The right leg of a router gantry: it joins the wheels to the rails on which the beam is lifted, and houses two motors.

Datum: x outward from the rails' seat, y forward from midway between the rails, z up from the table.
- Rails: 12 mm wide, 150 mm long, at y = ±42 from z = 46, with screws every 25 mm. Their carriages, 27 mm wide, fill x = −3 to −13.
- Lift motor: 42.3 mm square and 48 mm long, its lead at the rear, 42.6 mm from its face; shaft up, axis x = 9, y = 0, face at z = 104. Its screw rises to z = 273; a nut bracket reaches x = 22 and y = ±19.
- Drive motor: the same motor, its lead also at the rear; shaft down, axis x = 9, y = 84, face at z = 70.
- Front wheel block: meets the plate from below at z = 64, with M5 at (−3, 112) and (21, 112), and at z = 38, with M5 at (21, 52). Two keys 3 mm high stand on it at x 4 to 14, y 63 to 70.5 and 97.5 to 105.
- Rear wheel block: face y = −61, M5 at x = 18, z = 84 and 106.
- Belt: passes along x = 29 at z = 49.5, 10 mm high.
- Lift stop: on the front face, y = 61, with 3.5 mm tapping screws at x = 6, z = 146 and 162.
- Home switches: one on the lift stop, one on the front wheel block; their wires join the motors' leads.
- Leads leave at the rear.
- 80 N down, 58 N from cutting; seats reach 65 °C.
- 1,000 a year.

The motors set the thickness. With the axis at x = 9, a 43.2 mm pocket ends at 30.6 mm, so a 33 mm plate keeps a 2.4 mm skin outside. Each motor is screwed to a 6 mm deck. Seats at 65 °C rule out PLA under lasting load; I use PETG.

Between the two rail towers a recess 46 mm wide and 26.5 mm deep takes the screw, its coupler and the nut bracket, with 4 mm or more to spare. Each rail stands between a ledge and a low cap, which place it lengthwise; the ledge also catches the beam when it sinks.

The belt has its own way through the foot. The leads lie in a groove in the outer face, walled off from the turning coupler and tied at both ends.

It is a filament print, laid on its outer face. Both rail seats then face up in one plane, and the motors' pilot bores and the M5 holes get 45-degree roofs. Facets lean in round the crown.

CAD program (build123d, mm):

```python
"""Right side plate. Here y starts 33 mm behind the brief's datum: take 33 off for the brief's y."""

import functools
import math
from collections import namedtuple
from build123d import *

X, Y, Z = Vector(1, 0, 0), Vector(0, 1, 0), Vector(0, 0, 1)
CUT = Mode.SUBTRACT
CLEAR = {2: 2.4, 3: 3.4, 5: 5.5, 8: 8.4}  # clearance holes
SINK = {2: 5, 5: 10.5, 8: 20.6}  # counterbores, with room for the driver or socket
NUT = {2: (4, 1.6, 1.6), 5: (8, 4.7, 6.2), 8: (13, 6.8, 9.2)}  # ISO 4032 for M2, else ISO 7040: across flats, hexagon's height, whole height
NUT_PLAY, LEAD_IN, DRIVER_WAY = 0.3, 0.6, 7
SUNK_HEAD = {3: 6.72, 4: 8, 5: 11.2}  # ISO 10642 and wood screws, 90 degrees
PILOT = {2.9: 2.3, 3.5: 2.8}  # for thread-forming screws
MOTOR_HOLES = 31
MOTOR_PILOT = 22
MOTOR_LEADS = 42.6
MOTOR_ROOM, DECK = 43.2, 6  # pocket for a motor, and the deck that it is screwed to
RAIL_L = 150
RAIL_PITCH = 25
RAIL_HOLES = 6
RAIL_GRIP = 3.5
PULLEY_HUB = 6
PULLEY_FACE = 11
PULLEY_AT = 8  # hub from the motor's face
BELT_DROP = PULLEY_AT + PULLEY_HUB + 1 + PULLEY_FACE / 2  # middle of the belt from the motor's face
IDLER_D = 12
IDLER_OFFSET = 14
BELT_OFFSET = IDLER_OFFSET + IDLER_D / 2  # belt's back from the pulley's axis
TIE_W, TIE_T, TIE_DEPTH, TIE_CORNER = 2.5, 1, 3, 1.4  # a cable tie, and how deep it passes under a surface
CONDUIT = 13
TIES = {"Harness tie": (CONDUIT, CONDUIT), "Cord tie": (10.6, 6.4), "Lead tie": (7.4, 5.6)}  # width and height of the bundle
PLATE_T = 33
PLATE_FOOT, PLATE_REAR, TOWER_FRONT = 38, -28, 94
HOUSING_Y, HOUSING_Z, HOUSING_X, WINDOW_TOP = (91, 151), (64, 135), -12, 122
HOUSING_BROW, HOUSING_BEVEL, HOUSING_FACET = 9, 3, (17, 122)  # its front top edge, the window's frame, and the x and z that its outer corner is cut to
WHEEL_TOP, WHEEL_BACK = 116, -40
PLATE_CROWN = [(TOWER_FRONT, 189), (84, 199), (8, 211), (-18, 211), (-33, 199), (-44, 150), (WHEEL_BACK, WHEEL_TOP)]
OUTER_CROWN = [(TOWER_FRONT, HOUSING_Z[1]), (86, 181), (74, 189), (8, 203), (-13, 204), (-24, 195), (-33, 150), (-37, WHEEL_TOP)]
FACET_X, LIP_X, LIP_KNEE, BLOCK_WAY, RAIL_CAP = 13, -7, (-36, 180), 30, 2.5  # where the facets start; the rear lip runs out above its knee
RAIL_YS, RAIL_FOOT = (-9, 75), 46
RECESS_Y, RECESS_X, RECESS_CORNER = (10, 56), 26.5, 5
MOTOR_X = 9
Z_MOTOR_Y, Z_MOTOR_Z = sum(RAIL_YS) / 2, 104
Y_MOTOR_Y, Y_MOTOR_Z = 117, HOUSING_Z[0] + DECK
Y_BELT_X, Y_BELT_Z = MOTOR_X + BELT_OFFSET, Y_MOTOR_Z - BELT_DROP
BELT_WAY_X, BELT_WAY_Z = Y_BELT_X - 1, (Y_BELT_Z - 6, Y_BELT_Z + 6)
CHANNEL_X, CHANNEL_Z = (14, RECESS_X), (121, 131)  # the wires' mouth at the rear
GROOVE_X, GROOVE_SKIN, GROOVE_TIE_YS = 22.5, 3, (-6, 70)  # their groove in the outer face, and its wall to the leadscrew's recess
LEAD_WAY_X, LEAD_WAY, RISER_X, RISER_Y = (4, 14), 7, 26, (1, 8)  # the motors' leads
STOP_T = 7
STOP_SCREWS = [(6, 146), (6, 162)]
REAR_BOLTS, FRONT_BOLTS, FRONT_BOLT_Y, TAIL_BOLT_Y = [(18, 106), (18, 84)], (-3, 21), 145, 85
CRADLE_FOOT = 29
KEY_X, KEY_YS, KEY_L, KEY_H, KEY_PLAY = (4, 14), (96, 130.5), 7.5, 3, 0.15  # the front wheel block's keys, which enter the Y motor's deck
X_MOTOR, X_MOTOR_Z = (58, 60), 136
X_BELT_Y, X_BELT_Z = X_MOTOR[1] - BELT_OFFSET, X_MOTOR_Z - BELT_DROP
HOLDER_OFFSET = 7.5


def seat(point, way=Z, across=None):
    """A place at point, with its z along way and its x along across."""
    return Location(Plane(Vector(point), x_dir=across, z_dir=way))


def way_of(place, local=Z):
    return (place * Location(local)).position - place.position


def block(x, y, z, mode=Mode.ADD, at=Location()):
    """A box between two values of x, y and z."""
    with Locations(at * Location((sum(x) / 2, sum(y) / 2, sum(z) / 2))):
        Box(abs(x[1] - x[0]), abs(y[1] - y[0]), abs(z[1] - z[0]), mode=mode)


def rod(at, d, start, end, mode=Mode.ADD):
    """A cylinder along the z of a place."""
    with Locations(at * Location((0, 0, (start + end) / 2))):
        Cylinder(d / 2, abs(end - start), mode=mode)


def hole(at, d, start, end, up=None):
    """A hole; one that lies flat on the printer, whose upward way is up, gets a roof of 45 degrees."""
    if up is None or abs(up.dot(way_of(at))) > 0.01:
        return rod(at, d, start, end, CUT)
    r, ridge = d / 2, 0.55 * d
    with BuildSketch(Plane(at.position, x_dir=up, z_dir=way_of(at)).offset(start)) as outline:
        with BuildLine():
            arc = CenterArc((0, 0), r, 45, 270)
            Polyline(arc @ 1, (ridge, ridge - r * math.sqrt(2)), (ridge, r * math.sqrt(2) - ridge), arc @ 0)
        make_face()
    extrude(outline.sketch, amount=end - start, dir=way_of(at), mode=CUT)


def lead_in(at, d):
    """A chamfer at the mouth of a bore that runs along the z of a place."""
    with Locations(at):
        Cone(d / 2 + LEAD_IN, d / 2, LEAD_IN, align=(Align.CENTER, Align.CENTER, Align.MIN), mode=CUT)


def prism(plane, points, start, end, mode=Mode.ADD):
    """A polygon, extruded between two heights over its plane."""
    with BuildSketch(plane.offset(start)) as outline:
        Polygon(*points, align=None)
    extrude(outline.sketch, amount=end - start, dir=plane.z_dir, mode=mode)


def facet(corners, keep):
    """Slices off what lies beyond the plane through three corners, as seen from the point keep."""
    a, b, c = map(Vector, corners)
    out = (b - a).cross(c - a)
    split(bisect_by=Plane(a, z_dir=out if out.dot(Vector(keep) - a) < 0 else -out), keep=Keep.BOTTOM)


def polar(r, degrees, centre=(0, 0)):
    return centre[0] + r * math.cos(math.radians(degrees)), centre[1] + r * math.sin(math.radians(degrees))


def hexagon(flats):
    return [polar(flats / math.sqrt(3), 60 * k) for k in range(6)]


def square(pitch):
    return [(i * pitch / 2, j * pitch / 2) for i in (-1, 1) for j in (-1, 1)]


Bolt = namedtuple("Bolt", "at d length grip")  # at: under the head; grip: from there to the nut


def bolt_hole(bolt, sunk=0, pocket=0, trap=0, up=None):
    """Clearance hole; a counterbore; a hexagon pocket behind the nut, or a trap that it slides into along x."""
    at, flats, tall = bolt.at, NUT[bolt.d][0] + NUT_PLAY, NUT[bolt.d][2] + NUT_PLAY
    hole(at, CLEAR[bolt.d], 0, -bolt.length - 1, up)
    if sunk:
        hole(at, SINK[bolt.d], 0, sunk, up)
    if pocket:
        prism(Plane(at), hexagon(flats), -bolt.grip - pocket, -bolt.grip, CUT)
    if trap:
        block((-flats / math.sqrt(3), trap), (-flats / 2, flats / 2), (-bolt.grip - tall, -bolt.grip), CUT, at)


def countersink(at, d, depth):
    hole(at, d + 0.5, 0, -depth)
    with Locations(at):
        Cone(d / 2, SUNK_HEAD[d] / 2, (SUNK_HEAD[d] - d) / 2, align=(Align.CENTER, Align.CENTER, Align.MAX), mode=CUT)


def motor_seat(at, up=None, flush=True):
    """NEMA 17 face: pilot bore and four M3 holes through the deck, countersunk where the front wheel block lies against it."""
    hole(at, MOTOR_PILOT + 0.3, 0, DECK, up)
    lead_in(at, MOTOR_PILOT + 0.3)
    for spot in square(MOTOR_HOLES):
        if flush:
            countersink(at * Location((*spot, DECK)), 3, DECK)
        else:
            hole(at * Location(spot), CLEAR[3], 0, DECK)


def tie_band(name, thick):
    """The loop of a cable tie: x along a surface, y out of it, z along the cables."""
    wide, high = TIES[name]
    with BuildSketch() as band:
        with Locations((0, (high - TIE_DEPTH) / 2)):
            RectangleRounded(wide + 2 * thick, high + TIE_DEPTH + 2 * thick, TIE_CORNER + thick)
            RectangleRounded(wide, high + TIE_DEPTH, TIE_CORNER, mode=CUT)
    return band.sketch


def tie_tunnel(name, at):
    extrude(tie_band(name, TIE_T + 1).moved(at), amount=(TIE_W + 1) / 2, both=True, dir=way_of(at), mode=CUT)


GROOVE_TIES = [seat((PLATE_T - TIE_T - TIES["Lead tie"][0] / 2, y, CHANNEL_Z[0]), Y, -X) for y in GROOVE_TIE_YS]
Z_MOTOR = seat((MOTOR_X, Z_MOTOR_Y, Z_MOTOR_Z), Z, -Y)
Y_MOTOR = seat((MOTOR_X, Y_MOTOR_Y, Y_MOTOR_Z), -Z, -Y)
RAILS = [seat((0, y, RAIL_FOOT + RAIL_L / 2), -X, Z) for y in RAIL_YS]
RAIL_SCREWS = [rail * Location(((k - (RAIL_HOLES - 1) / 2) * RAIL_PITCH, 0, RAIL_GRIP)) for rail in RAILS for k in range(RAIL_HOLES)]
REAR_FIXING = [Bolt(seat((x, PLATE_REAR - 8, z), -Y, X), 5, 30, 16) for x, z in REAR_BOLTS]
FRONT_FIXING = [Bolt(seat((x, FRONT_BOLT_Y, HOUSING_Z[0] - 10), -Z, Y), 5, 25, 16) for x in FRONT_BOLTS]
TAIL_FIXING = Bolt(seat((FRONT_BOLTS[1], TAIL_BOLT_Y, CRADLE_FOOT), -Z, Y), 5, 25, 16)
STOP_FIXING = [seat((x, TOWER_FRONT + STOP_T, z), Y) for x, z in STOP_SCREWS]


def towers():
    """The plate's upper body, faceted all round its crown."""
    lip = [*PLATE_CROWN[:3], LIP_KNEE, *PLATE_CROWN[-2:]]
    outlines = {LIP_X: lip, 0: PLATE_CROWN, FACET_X: PLATE_CROWN, PLATE_T: OUTER_CROWN}
    with BuildPart() as part:
        ConvexPolyhedron([(x, y, z) for x, outline in outlines.items() for y, z in [(TOWER_FRONT, WHEEL_TOP), *outline]])
    return part.part


def motor_housing():
    """Bevelled round its window, with a brow in front and its outer corner cut on a slant."""
    (rear, front), (foot, top), (x, z) = HOUSING_Y, HOUSING_Z, HOUSING_FACET
    middle = (0, Y_MOTOR_Y, Y_MOTOR_Z)
    with BuildPart() as part:
        prism(Plane.YZ, [(rear, foot), (front, foot), (front, top - HOUSING_BROW), (front - HOUSING_BROW, top), (rear, top)], HOUSING_X, PLATE_T)
        chamfer([edge for edge in part.faces().sort_by(Axis.X)[0].edges() if edge.center().Y > rear + 1 and edge.center().Z > foot + 1], HOUSING_BEVEL)
        facet([(PLATE_T, rear, top), (PLATE_T, front, z), (x, front, top)], middle)
        facet([(PLATE_T, front, foot), (PLATE_T, front - HOUSING_BROW, top), (x, front, top)], middle)
    return part.part


@functools.cache
def make_right_side_plate():
    """Two rail towers, the leadscrew's recess between them, and the Y motor's housing in front."""
    (near_y, far_y), corner = RECESS_Y, RECESS_CORNER
    recess = [(HOUSING_X, near_y), (RECESS_X - corner, near_y), (RECESS_X, near_y + corner), (RECESS_X, far_y - corner), (RECESS_X - corner, far_y), (HOUSING_X, far_y)]
    room, outer = MOTOR_ROOM / 2, MOTOR_X + MOTOR_ROOM / 2
    (front, back), (near, far), skin = CHANNEL_X, LEAD_WAY_X, RECESS_X + GROOVE_SKIN
    groove = [(front, 2 * WHEEL_BACK), (front, -20), (GROOVE_X, -11.5), (GROOVE_X, 6), (skin, 12), (skin, 56), (GROOVE_X, 62), (GROOVE_X, 80), (PLATE_T, 80), (PLATE_T, -14), (back, -20.5), (back, 2 * WHEEL_BACK)]
    z_lead, y_lead, drop = Z_MOTOR_Z - MOTOR_LEADS - 3.4, Y_MOTOR_Z + MOTOR_LEADS - 2.6, (FRONT_BOLT_Y - 4, FRONT_BOLT_Y + 3)
    z_room, y_room = (Z_MOTOR_Y - room, Z_MOTOR_Y + room), (Y_MOTOR_Y - room, Y_MOTOR_Y + room)
    with BuildPart() as part:
        add(towers())
        block((LIP_X, PLATE_T), (PLATE_REAR, TOWER_FRONT), (PLATE_FOOT, WHEEL_TOP))
        add(motor_housing())
        for y in RAIL_YS:
            way = (y - BLOCK_WAY / 2, y + BLOCK_WAY / 2)
            block((LIP_X, -RAIL_CAP), way, (RAIL_FOOT, 2 * RAIL_L), CUT)  # each block passes between two lips
            block((-RAIL_CAP, 0), way, (RAIL_FOOT, RAIL_FOOT + RAIL_L + 0.5), CUT)  # the rail's seat, under a low cap
        block((HOUSING_X, 0), (PLATE_REAR, TOWER_FRONT), (PLATE_FOOT, RAIL_FOOT))  # the blocks come down on this ledge
        prism(Plane.XY, recess, Z_MOTOR_Z + DECK, 2 * RAIL_L, CUT)
        block((HOUSING_X, 0), z_room, (Z_MOTOR_Z, Z_MOTOR_Z + DECK))
        block((HOUSING_X, outer), z_room, (PLATE_FOOT, Z_MOTOR_Z), CUT)
        block((0, PLATE_T), z_room, (PLATE_FOOT, BELT_WAY_Z[1]), CUT)
        motor_seat(Z_MOTOR, -X, flush=False)
        for k in (-1, 1):  # the driver's way to the outer motor screws
            hole(Z_MOTOR * Location((k * MOTOR_HOLES / 2, MOTOR_HOLES / 2)), DRIVER_WAY, DECK, RAIL_L)
        block((HOUSING_X, outer), y_room, (Y_MOTOR_Z, WINDOW_TOP), CUT)
        motor_seat(Y_MOTOR, -X)
        block((HOUSING_X, MOTOR_X), (Y_MOTOR_Y - 3, Y_MOTOR_Y + 3), (HOUSING_Z[0], Y_MOTOR_Z), CUT)  # lets the shaft in
        for y in KEY_YS:
            block((KEY_X[0] - KEY_PLAY, KEY_X[1] + KEY_PLAY), (y - KEY_PLAY, y + KEY_L + KEY_PLAY), (HOUSING_Z[0], HOUSING_Z[0] + KEY_H + 0.3), CUT)
        block((BELT_WAY_X, PLATE_T), (PLATE_REAR, TOWER_FRONT), BELT_WAY_Z, CUT)
        # The wires lie in a groove in the outer face, walled off from the coupler and tied down at both ends
        prism(Plane.XY, groove, *CHANNEL_Z, CUT)
        for at in GROOVE_TIES:
            tie_tunnel("Lead tie", at)
        # Each motor's lead has a way from the pocket's mouth, and a window that takes its plug out to the groove
        prism(Plane.XY, [(far, z_room[0]), (far, z_room[0] - LEAD_WAY), (1 + LEAD_WAY, z_room[0] - LEAD_WAY), (1, z_room[0])], PLATE_FOOT, z_lead + 10, CUT)
        prism(Plane.XZ, [(near, z_lead), (PLATE_T, z_lead), (PLATE_T, z_lead + 20), (RISER_X, z_lead + 20), (RISER_X - 10, z_lead + 10), (near, z_lead + 10)], -z_room[0], 1, CUT)
        block((RISER_X, PLATE_T), RISER_Y, (z_lead, CHANNEL_Z[0]), CUT)
        block((HOUSING_X, near), (y_room[0] - LEAD_WAY, y_room[0]), (y_lead, WINDOW_TOP), CUT)
        prism(Plane.XY, [(near, y_room[0]), (near, y_room[0] - LEAD_WAY), (far + 0.5, 78), (PLATE_T, 78), (PLATE_T, 87), (back, 93.5), (back, y_room[0])], y_lead, CHANNEL_Z[1], CUT)
        # Wire ways from both switches
        prism(Plane.XY, [(8, y_room[0]), (back, y_room[0]), (back, 110), (14, drop[0]), (8, drop[0])], WINDOW_TOP + 2, CHANNEL_Z[1], CUT)
        prism(Plane.YZ, [(drop[0], WINDOW_TOP + 2), (drop[1], WINDOW_TOP + 2), (drop[0], CHANNEL_Z[1])], 8, 14, CUT)
        prism(Plane.XY, [(14, drop[0]), (8, drop[0]), (4.5, sum(drop) / 2), (8, drop[1]), (14, drop[1])], HOUSING_Z[0], WINDOW_TOP + 2, CUT)
        prism(Plane.XZ, [(1, HOUSING_Z[0]), (14, HOUSING_Z[0]), (14, HOUSING_Z[0] + 7), (8, HOUSING_Z[0] + 7)], -HOUSING_Y[1], -drop[0], CUT)
        block(CHANNEL_X, (TOWER_FRONT + STOP_T - 1, TOWER_FRONT + STOP_T + 7), (CHANNEL_Z[1], HOUSING_Z[1]), CUT)
        hole(seat((0, X_BELT_Y + HOLDER_OFFSET, X_BELT_Z), X), 8, RECESS_X - 1, PLATE_T)  # for the left plate, this one's mirror image: there it reaches the screw that tightens the belt along the beam
        for at in RAIL_SCREWS:
            hole(at, PILOT[2.9], 0, -14.5)
        for at in STOP_FIXING:
            hole(at, PILOT[3.5], 0, -20)
        for bolt in REAR_FIXING:
            bolt_hole(bolt, trap=PLATE_T, up=-X)
        for bolt in [*FRONT_FIXING, TAIL_FIXING]:
            bolt_hole(bolt, trap=10, up=-X)
    return part.part


result = make_right_side_plate()
```
